Inside a 400 V transformer, insulated coil leads turn down from a seven-pole terminal strip and pass the bare edge of the steel flange that carries it. This part holds them off that edge and braces them against 100 Hz vibration and a 0.6 kA short circuit.

It sits flat under the flange. The strip's two M3 screws come through at x = ±20.25 mm and stand 9 mm proud below. Measured forward from the line between them, the flange ends at 15 mm and the enclosure wall begins at 33.8 mm. Behind the line, the flange's bend begins at 11 mm.

The poles are at 13.5 mm pitch, centred on x = 0. Leads are 3.2 mm in diameter: one each at three poles, two each at the next three, and three at the last. Silicone will fix them in place. Keep them at least 4 mm from the steel.

The air is warm from the coils. We build 1,000 transformers a year, with one guide in each.

The leads of seven poles have to stay in line with them and clear of a steel edge. A flat plate does this. It is routed from 2 mm GPO-3, a glass-polyester laminate that insulates and stays stiff in warm air. A laser would char the edges, and char conducts. The outline needs no tool at this volume, and tumbling takes the sharpness off the holes in which the leads lie.

The strip's own screws hold the plate through two 3.4 mm holes, so the flange needs no more holes.

All seven lead holes are 7 mm. The fullest takes three leads, which together measure 2.15 × 3.2 = 6.9 mm across. The holes lie 23 mm ahead of the screws, so their near edges are 4.5 mm beyond the steel. The plate's front edge still clears the wall by 4.8 mm.

At 13.5 mm pitch, 6.5 mm of laminate remains between holes. At 0.6 kA, neighbouring leads push on each other with 2 × 10⁻⁷ × 600² / 0.0135 = 5 N per metre, which is little for that section even if the first peak is several times higher.

The model, in OpenSCAD:

```openscad
// Lead guide. The origin is the middle of the plate's lower face, 11.5 mm ahead
// of the line between the strip's screws; -y points forward, to the enclosure wall.

$fn = 96;

corner_r = 2;
strip_hole = 3.4;
poles = 7;
pole_pitch = 13.5;
guide_l = 96;
guide_w = 35;
guide_t = 2;
guide_edge = 6;
guide_hole = 7;
guide_reach = guide_w - 2 * guide_edge;  // from the screws to the leads
strip_screw_x = 1.5 * pole_pitch;
pole_x = [for (i = [0 : poles - 1]) ((poles - 1) / 2 - i) * pole_pitch];
guide_holes = [
    for (x = pole_x) [x, -guide_reach / 2, guide_hole],
    for (x = [-strip_screw_x, strip_screw_x]) [x, guide_reach / 2, strip_hole]
];

module rounded_rectangle(l, w, r) {
    offset(r = r)
        square([l - 2 * r, w - 2 * r], center = true);
}

linear_extrude(height = guide_t)
    difference() {
        rounded_rectangle(guide_l, guide_w, corner_r);
        for (h = guide_holes)
            translate([h[0], h[1]])
                circle(d = h[2]);
    }
```
